- Needed: 100,000 a year. The part closes a toy robot's right shoulder housing from behind.
- Datum: the arm's lift axis, which runs front to back, at the seam with the front half. The seam outline reaches 13 mm inboard, 12.5 mm outboard and is about 29 mm high.
- Knuckle of the arm: 17 mm round, 4.5 mm to each side of the seam, with an 8.8 mm neck. It lifts from 0 to 70° and must stay where it is put.
- The front half's axle passes through the knuckle and ends 4.3 mm behind the seam; it takes a 2.2 mm screw.
- Front bosses for two more screws: 8.2 mm inboard and 9.6 mm up; 8.3 mm inboard and 9.4 mm down.
- Drive hub: 9.4 mm round, enters from inboard. Its plate, 11.8 mm high and 1.8 mm thick, begins 11.1 mm inboard, reaches 7.5 mm behind the seam and turns the housing with up to 0.1 N m.
- A 25 N push on the fingertips acts 106 mm from the lift axis.

The knuckle must turn under a hand and then hold, so the middle screw does more than close the shell. Its well ends 4.5 mm behind the seam, on the knuckle's face, while the axle stops at 4.3 mm. The screw therefore pinches the knuckle before it can bottom on the axle.

The shell is ABS, 1.8 mm thick, moulded with a straight pull to the rear. Three wells sink the screw heads, and their pins stand in the outer mould half. A pocket behind the inboard wall takes the hub's plate, so the 0.1 N m goes through a flat key and not through friction. The pocket's rib runs from floor to roof and ties the two inboard wells to the wall.

A slot leaves the neck free from 0 to 70°. Its ends stop the neck when the hand is pushed. A plate raised by 0.8 mm covers most of the rear and runs over the top of the housing.

The part in CadQuery (millimetres):

```python
"""Right shoulder back."""

import math
import cadquery as cq

WALL = 1.8
DRAFT = 1.0
PIN_DRAFT = 0.6  # ribs, bosses and bores
PLAY = 0.3  # running fits
FAR = 45  # beyond every shell
CLEAR_D = 2.4
WELL_D = 4.7
WELL_WALL, WELL_FLOOR = 1.1, 1.5
SHOULDER_X = 45
SHOULDER_TILT = 15
LIFT = (0, 70)
SHOULDER_REACH = SHOULDER_X / math.cos(math.radians(SHOULDER_TILT))
SHOULDER_FACE = 33.2
SHOULDER_HUB_D = 9.4
SHOULDER = ((-16, -13.6, 13.4, -14, 14, 3, 2.6), (-6, -14.2, 15, -15.5, 15.5, 3, 2.6), (12.5, -13, 14, -14.5, 14.5, 3, 2.6))
SHOULDER_END = 10
SHOULDER_INSIDE = SHOULDER_FACE + 0.4 - SHOULDER_REACH
ARMOUR_T = 0.8  # a raised plate round the pad
HUB_PLATE = (11.8, 15, 1.8)  # keys the hub in the shoulder: high, wide, thick
SHOULDER_SCREWS = [(-8.2, 9.6), (-8.3, -9.4)]
KNUCKLE_HALF = 4.5
KNUCKLE_NECK_D = 8.8


def rise(length, angle=DRAFT):
    return abs(length) * math.tan(math.radians(angle))


def polar(radius, angle, centre=(0, 0)):
    return centre[0] + radius * math.cos(math.radians(angle)), centre[1] + radius * math.sin(math.radians(angle))


def section(row, slope):
    """The back half of a rounded outline at x = s, u0 to u1 across and up to w1 along the pull; n0 and n1 say how square it is at u0 and u1."""
    s, u0, u1, _, w1, n0, n1 = row
    middle, half = (u0 + u1) / 2, (u1 - u0) / 2
    lean, fine = min(slope * abs(w1), 0.6 * half), []
    for k in range(201):
        turn, power = k * math.pi / 200, 2 / (n1 if k < 100 else n0)
        up = math.sin(turn) ** power if 0 < k < 200 else 0
        across = math.copysign(abs(math.cos(turn)) ** power, math.cos(turn))
        fine.append(cq.Vector(s, w1 * up, middle + (half - lean * up) * across))
    run = [0]
    for a, b in zip(fine, fine[1:]):
        run.append(run[-1] + (b - a).Length)
    points, i = [fine[0]], 0
    for k in range(1, 14):
        d = run[-1] * k / 14
        while run[i + 1] <= d:
            i += 1
        points.append(fine[i] + (fine[i + 1] - fine[i]) * ((d - run[i]) / (run[i + 1] - run[i])))
    points.append(fine[-1])
    ways = [cq.Vector(0, way * w1, -lean).normalized() * (run[-1] / 14) for way in (1, -1)]
    arch = cq.Edge.makeSpline(points, tangents=ways, parameters=list(range(15)), scale=False)
    return cq.Wire.assembleEdges([arch, cq.Edge.makeLine(cq.Vector(s, 0, u0), cq.Vector(s, 0, u1))])


def closed_end(row, depth):
    """Rows that close an end over depth: a barrel about the pull."""
    s, u0, u1, w0, w1, n0, n1 = row
    middle, rows = (u0 + u1) / 2, []
    for f in (0.12, 0.2, 0.3, 0.4, 0.5, 0.6, 0.7, 0.8, 0.87, 0.93, 0.97, 0.99, 1):
        g = 1 - (1 - f) ** 4 * 1.3
        rows.append((s - depth * (1 - math.sqrt(1 - f * f)), middle + (u0 - middle) * f, middle + (u1 - middle) * f, w0 * g, w1 * g, n0, n1))
    return rows[::-1]


def even(rows, count):
    """Rows at even steps, on curves that pass through the given ones without overshoot."""
    steps = [math.hypot(b[0] - a[0], max(abs(v - u) for u, v in zip(a[1:5], b[1:5]))) for a, b in zip(rows, rows[1:])]
    rates = [[(v - u) / h for u, v in zip(a, b)] for a, b, h in zip(rows, rows[1:], steps)]
    slopes = [rates[0], *([2 * p * q / (p + q) if p * q > 0 else 0 for p, q in zip(a, b)] for a, b in zip(rates, rates[1:])), rates[-1]]
    out = []
    for i in range(count):
        d, k = i * sum(steps) / (count - 1), 0
        while k < len(steps) - 1 and d > steps[k]:
            d, k = d - steps[k], k + 1
        t, h = d / steps[k], steps[k]
        out.append([(1 + 2 * t) * (1 - t) ** 2 * a + t * (1 - t) ** 2 * h * p + t * t * (3 - 2 * t) * b + t * t * (t - 1) * h * q for a, b, p, q in zip(rows[k], rows[k + 1], slopes[k], slopes[k + 1])])
    return out


def slope(table, k, i):
    before, after = table[max(k - 1, 0)], table[min(k + 1, len(table) - 1)]
    return (after[i] - before[i]) / (after[0] - before[0])


def skin(rows, inset=0, count=14):
    """A smooth body through rows (s, u0, u1, w0, w1, n0, n1), inset from its outer surface."""
    rows = [(r[0], *(r[i] + inset * math.hypot(1, slope(rows, k, i)) * (1 if i % 2 else -1) for i in range(1, 5)), *r[5:]) for k, r in enumerate(rows)]
    first, *rest, last = rows
    first = (first[0] - 0.5 * inset, *first[1:])
    last = (last[0] - inset, *last[1:])
    rows = even([first, *rest, *closed_end(last, SHOULDER_END - inset)], count)
    steep = [min(math.hypot(1, max(abs(slope(rows, k, 1)), abs(slope(rows, k, 2)))), 4) for k in range(count)]
    return cq.Workplane(obj=cq.Solid.makeLoft([section(row, rise(k, 1.5 * DRAFT)) for row, k in zip(rows, steep)]))


def spun(at, *profile):
    """A body of revolution along y through at = (x, z), from (radius, y) pairs."""
    return (
        cq.Workplane("XY")
        .polyline([(0, profile[0][1]), *profile, (0, profile[-1][1])])
        .close()
        .revolve(360, (0, 0, 0), (0, 1, 0))
        .translate((at[0], 0, at[1]))
    )


def screw_well(at, seat=0):
    """The tube in which a screw's head sinks, and its stepped hole."""
    floor, radius = seat + WELL_FLOOR, WELL_D / 2 + WELL_WALL
    tube = spun(at, (radius, seat), (radius + rise(FAR - seat, PIN_DRAFT), FAR))
    hole = spun(at, (CLEAR_D / 2, seat - 0.1), (CLEAR_D / 2, floor), (WELL_D / 2, floor), (WELL_D / 2 + rise(FAR - floor, PIN_DRAFT), FAR))
    return tube, hole


def shoulder_form(inset):
    face = SHOULDER_INSIDE + inset
    room = (
        cq.Workplane("XY")
        .polyline([(face - rise(1), -1), (FAR, -1), (FAR, FAR), (face + rise(FAR), FAR)])
        .close()
        .extrude(FAR, both=True)
    )
    return skin(SHOULDER, inset).intersect(room)


def shoulder_openings():
    """The hub's eye, and the slot whose ends stop the knuckle's neck."""
    neck = KNUCKLE_NECK_D / 2
    low, high = polar(neck, 180 + LIFT[0]), polar(neck, LIFT[1])
    slot = [low, polar(30, LIFT[0] - 90, low), (30, -30), polar(30, LIFT[1] - 90, high), high]
    eye = cq.Workplane("YZ", origin=(SHOULDER_INSIDE - 2, 0, 0)).circle((SHOULDER_HUB_D + 0.04) / 2).extrude(5)
    return eye, cq.Workplane("XZ").polyline(slot).close().extrude(-(KNUCKLE_HALF + PLAY), taper=DRAFT)


def plate_pocket():
    """Takes one end of the hub's plate, and ties the screws' bosses to the wall."""
    (high, _, thick), wall, tip = HUB_PLATE, SHOULDER_INSIDE + WALL, KNUCKLE_HALF + PLAY
    low, top, more = wall - 1, wall + thick + 1.2, rise(FAR - tip, PIN_DRAFT)
    pocket = (
        cq.Workplane("XZ")
        .moveTo(wall + (thick + 0.05) / 2, 0)
        .rect(thick + 0.05 + 2 * 0.03, high + 2 * 0.03)
        .extrude(-13, taper=PIN_DRAFT)
    )
    return (
        cq.Workplane("XY")
        .polyline([(low, tip), (top, tip), (top + more, FAR), (low - more, FAR)])
        .close()
        .extrude(FAR, both=True)
        .cut(pocket)
    )


def make_left_shoulder_back():
    armour = (
        cq.Workplane("XZ", origin=(0, -1, 0))
        .moveTo(-12.4, 25)
        .lineTo(-12.4, -10)
        .tangentArcPoint((-11.4, -11), relative=False)
        .lineTo(2, -11)
        .tangentArcPoint((8, -5), relative=False)
        .lineTo(8, 25)
        .close()
        .extrude(-(FAR + 1), taper=DRAFT)
    )
    core = shoulder_form(WALL / 2)  # ribs and bosses reach into the wall
    half = (
        shoulder_form(0)
        .union(skin(SHOULDER, -ARMOUR_T).intersect(armour))
        .cut(shoulder_form(WALL))
        .union(plate_pocket().intersect(core))
    )
    for opening in shoulder_openings():
        half = half.cut(opening)
    wells = [screw_well((0, 0), KNUCKLE_HALF), *(screw_well(at) for at in SHOULDER_SCREWS)]
    for tube, _ in wells:
        half = half.union(tube.intersect(core))
    for _, hole in wells:
        half = half.cut(hole)
    return half


result = make_left_shoulder_back().mirror("YZ")
```
